This plate closes the top of a welded robot stand and carries the robot's base, 1,500 mm above the floor; 300 are needed a year. Measured from its centre, it is welded to four 80 mm square legs at (±345, ±305) and to the 80 mm rails between them, and takes the base's four rounded feet, 124 mm across at (±232, ±232), with eight M20 screws at (±266, ±195) and (±266, ±255) and two 16 mm dowels at (±205, 270). Between the feet, eight 10 mm screw heads under the base, on a 476 mm circle, reach down to 3 mm above the feet's undersides. The arm tilts the base with up to 13 kN m, a crash against its swing stop twists it with 19 kN m, and the feet must stand level although welding pulls the frame.

Welding will warp any plate, so I leave the accuracy until after it. The blank is laser-cut from 25 mm S235, 780 by 700. That is 5 mm beyond the tubes all round, a ledge for the fillet weld.

Once the frame is welded, four seats 136 mm square are milled 2 mm deep in one plane. They leave 6 mm round each foot. The rest may stay as welded, except under the base's eight screw heads: there the top stands 2 mm above the seats and has only 1 mm to spare, so any spot that has warped to more than 2.5 mm above them is ground down. The screw threads and dowel holes are made in the same state, so weld shrinkage cannot shift them.

At the seats 23 mm remain, more than one diameter of M20 thread. Tilting over a corner is the worst case. The outermost screw is then 0.368 m from the middle line, the squares of all eight distances add up to 0.489 m², and it is pulled with 13,000 × 0.368 / 0.489 = 10 kN, which is little for M20. The dowel holes are blind, 15 deep, so the pins cannot drop through. Eight 6.6 mm holes serve for clamping, and the middle has a 340 mm opening.

The model, in FreeCAD:

```python
"""Stand top."""

import math

import FreeCAD as App
import Part
from FreeCAD import Vector

SIDES = (1, -1)
CLAMP_HOLE = 6.6
BASE_BOLTS = ((195, 255), 266)
BASE_PADS = 232
STAND_WIDTH, STAND_DEPTH = 780, 700
STAND_TOP, STAND_SKIM = 25, 2


def centred(length, width, r, start, height, at=(0, 0)):
    """A block with rounded upright corners, centred on at."""
    block = Part.makeBox(length, width, height, Vector(at[0] - length / 2, at[1] - width / 2, start))
    return block.makeFillet(r, [e for e in block.Edges if e.BoundBox.ZLength > height / 2])


def grid(x, y):
    return sorted({(x * sx, y * sy) for sx in SIDES for sy in SIDES})


def drilled(at, d, start, end):
    return Part.makeCylinder(d / 2, end - start, Vector(at[0], at[1], start))


def clamp_holes(at, depth):
    """Through holes for the screws that clamp the part while it is machined"""
    return [drilled(p, CLAMP_HOLE, -0.5, depth + 2.5) for p in at]


FOOT_BOLTS = [(x * sx, BASE_BOLTS[1] * sy) for sx in SIDES for sy in SIDES for x in BASE_BOLTS[0]]
BASE_DOWELS, BASE_DOWEL = [(270, 205 * side) for side in SIDES], 16

STAND_SEAT = STAND_TOP - STAND_SKIM  # the base's four seats are milled level after welding

plate = centred(STAND_WIDTH, STAND_DEPTH, 8, 0, STAND_TOP)
plate = plate.cut(drilled((0, 0), 340, -1, STAND_TOP + 1))
plate = plate.cut(clamp_holes(grid(275, 130) + grid(130, 240), STAND_TOP))

# base seats
plate = plate.cut([centred(136, 136, 40, STAND_SEAT, STAND_SKIM + 1, p) for p in grid(BASE_PADS, BASE_PADS)])

# base bolts
plate = plate.cut([drilled((-y, x), 20, -0.5, STAND_SEAT + 0.5) for x, y in FOOT_BOLTS])

# dowels: reamed to depth, with the drill's point below
dowel_end = STAND_SEAT - 15
drill = BASE_DOWEL - 0.3
drill_point = drill / 2 * math.tan(math.radians(31))
for x, y in BASE_DOWELS:
    plate = plate.cut(drilled((-y, x), BASE_DOWEL, dowel_end, STAND_SEAT + 0.5))
    plate = plate.cut(Part.makeCone(0, drill / 2, drill_point, Vector(-y, x, dowel_end - drill_point)))

result = plate
Part.show(result)
```
